The finger loops of our kitchen scissors are solid, 9 mm thick and smooth, too thick to mould well in one shot. Design the inside piece, which the outer shot of black PA6-GF30 then encloses. No section of either shot may exceed 4.5 mm.

Take the rear hole in the steel tang as datum, with z = 0 on the tang's inner face. The tang is 2.3 mm thick, lies on the +z side and ends at x = 7. Its holes are 4 mm, at (0, 0) and (-9, -1.3).

The finished loop lies between z = -4.5 and 4.5. Its opening runs from x = 11 to 57 and y = -5 to 17, its outside to x = 65 and from y = -14 to 23. Edges are rounded over about 3 mm, except the front edge of the opening, which is drawn out into a ramp for the finger, up to 8 mm wide.

The piece must stay centred while the outer shot is injected, and may show only as small dots. The hand squeezes with 200 N. We need 600,000 a year.

The same PA6-GF30 as the outer shot keeps colour and shrinkage alike. The piece is injection-moulded directly onto the tang.

The loop section is 4.3 mm thick, which leaves about 2.3 mm for the outer shot on each face. Both stay under 4.5 mm. Beside the tang the core keeps to the -z side, and steps up to full thickness at x = 8.5, just past the steel.

A plug fills each 4 mm hole and ends in a head 6 mm across and 1 mm high on the far side. The two plugs rivet the core to the tang, and the pair stops it turning.

Five pairs of tapered pips reach up and down to the loop's faces, and five more reach sideways. They bear on the walls of the second mould, so the injected plastic cannot push the core off centre. Each is cut to the loop's surface, and on the faces shows as a dot about 1 mm across.

The model, in CadQuery:

```python
"""Loop core. Its points are given from the scissors' pivot, which lies at (-48, -14) from the tang's rear hole;
the finished core is then moved so that the rear hole is its origin."""

from math import cos, radians, sin
import cadquery as cq

BLADE_T = 2.3
ANCHOR_D, ANCHORS = 4, [(39, 12.7), (48, 14)]  # the plastic keys through the tang
GRIP_CENTRE, GRIP_R = (40.5, -22.7), 29.5


def on_gripper(radius, angle):
    """A point of the gripper's arc, at an angle from its middle toward the loop."""
    return GRIP_CENTRE[0] + radius * sin(radians(angle)), GRIP_CENTRE[1] + radius * cos(radians(angle))


HANDLE_T = 9  # the loops are solid and round on both faces
DRAFT = 2
OUTLINE = [
    [(-30, -12, 0.6), (-15, -12.4, 0.9), (0, -12.7, 1.2)],  # flank of the nose
    [(9.8, -13.4, 0.5), (15.4, -7.8, 0.5)],  # heel
    [(19.1, 0.4, 0.5)],
    [(22, 0.5, 0.9), *[(*on_gripper(GRIP_R, angle), 2.2) for angle in (-24, -8, 8, 24)]],  # gripper
    [(60.1, -0.4, 3.2)],  # stop pad, before its face is flattened
    [(68.3, -0.4, 3.8), (68.9, 1.2, 3.6)],
    [(70.2, 1.7, 3.4), (82, 1.7, 3.4), (92, 1.7, 3.4), (99, 1.8, 3.4), (106, 4.4, 3.4), (111, 10, 3.4),  # round the loop
     (112.7, 17, 3.4), (110, 26.3, 3.3), (104, 32.2, 3.1), (96, 35.6, 2.8), (84, 37.1, 2.7), (72, 35.5, 2.7),
     (62, 32, 2.7), (48, 25, 2.5), (32, 18.8, 2), (16, 14.6, 1.5), (4, 12.9, 1.2)],  # back of the shank
    [(-7, 12.4, 1), (-19.8, 2, 0.7)],  # slant of the nose
    [(-30.3, -10, 0.6)],
]
WINDOW = [[  # its front edge is drawn out into a ramp for the finger
    (58.9, 17, 8), (60.5, 22, 5.5), (65, 25.8, 3.4), (72, 29, 2.8), (84, 31.1, 2.7), (96, 29, 2.8),
    (102, 24.6, 3.2), (105, 17, 3.4), (103.2, 12, 3.4), (97.5, 9.3, 3.4), (91, 9.2, 3.4), (82, 9.3, 3.4),
    (73, 9.3, 3.4), (66.5, 9.4, 4), (61, 12, 6),
]]
ROUNDING = [(0, 0), (0.27, 0.05), (0.53, 0.17), (0.75, 0.36), (0.9, 0.58), (0.97, 0.8), (1, 1)]  # of the edges: shares of height and width
CORE = [(0, 0.5), (0.48, 0.55)]  # its middle and its face, in the same shares
CORE_START, CORE_STEP = 25, 56.5  # up to the step it lies under the tang
PLUG_HEAD_D, PLUG_HEAD_H = 6, 1  # a headed plug through each anchor hole rivets it on
CORE_PLACE = ANCHORS[-1]  # its origin is the rear plug, toward which the loop shrinks
PIPS = [(61.5, 5), (85, 5.5), (108.8, 17), (84, 34.1), (62, 28.5)]  # up and down
SIDE_PIPS = [(PIPS[1], 90), (PIPS[1], -90), (PIPS[2], 180), (PIPS[3], 90), (PIPS[3], -90)]  # and sideways, at these angles
PIP_D, PIP_TIP_D, PIP_H = 2.4, 0.8, 5  # before they are cut to the handle's form


def contour(runs, height, share):
    """The wire along the runs, each point moved into the plastic by that share of its rounded edge."""
    rows = [row for run in runs for row in run]
    points, moved = [cq.Vector(x, y, height * HANDLE_T / 2) for x, y, _ in rows], []
    for before, point, after, (*_, width) in zip(points[-1:] + points, points, points[1:] + points, rows):
        a, b = (cq.Vector(0, 0, 1).cross(way).normalized() for way in (point - before, after - point))
        moved.append(point + (a + b) * (share * width / (1 + a.dot(b))))
    if len(runs) == 1:
        return cq.Wire.assembleEdges([cq.Edge.makeSpline(moved, periodic=True)])
    moved.append(moved[0])
    return cq.Wire.assembleEdges(
        [cq.Edge.makeSpline(moved[rows.index(run[0]):][:len(run) + 1]) for run in runs]
    )


def handle_loft(sections):
    """The upper half of a handle through sections at these shares of height and width."""
    outside, window = (
        cq.Solid.makeLoft([contour(runs, height, share) for height, share in sections])
        for runs in (OUTLINE, WINDOW)
    )
    return cq.Workplane(obj=outside).cut(cq.Workplane(obj=window))


def pip(at, direction):
    return cq.Workplane(
        obj=cq.Solid.makeCone(PIP_D / 2, PIP_TIP_D / 2, PIP_H, cq.Vector(*at, 0), cq.Vector(*direction))
    )


def plugs():
    """The loop core's two rivets through the tang."""
    shanks = cq.Workplane("XY").pushPoints(ANCHORS).circle(ANCHOR_D / 2).extrude(BLADE_T)
    heads = (
        cq.Workplane("XY", origin=(0, 0, BLADE_T))
        .pushPoints(ANCHORS)
        .circle(PLUG_HEAD_D / 2)
        .extrude(PLUG_HEAD_H, taper=DRAFT)
    )
    return shanks.union(heads)


def make_loop_core():
    core = handle_loft(CORE)
    for at in PIPS:
        core = core.union(pip(at, (0, 0, 1)))
    core = core.mirror("XY", union=True)
    for at, angle in SIDE_PIPS:
        core = core.union(pip(at, (cos(radians(angle)), sin(radians(angle)), 0)))
    core = core.intersect(handle_loft(ROUNDING).mirror("XY", union=True))

    front = (
        cq.Workplane("YZ", origin=(CORE_START, 0, 0))
        .rect(4 * CORE_STEP, 4 * CORE_STEP)
        .extrude(-2 * CORE_STEP)
    )
    # room for the tang
    tang_room = cq.Workplane("XY").rect(2 * CORE_STEP, 2 * CORE_STEP).extrude(HANDLE_T, taper=-DRAFT)
    core = core.cut(front).cut(tang_room).union(plugs())
    return core.translate((-CORE_PLACE[0], -CORE_PLACE[1], 0))


result = make_loop_core()
```
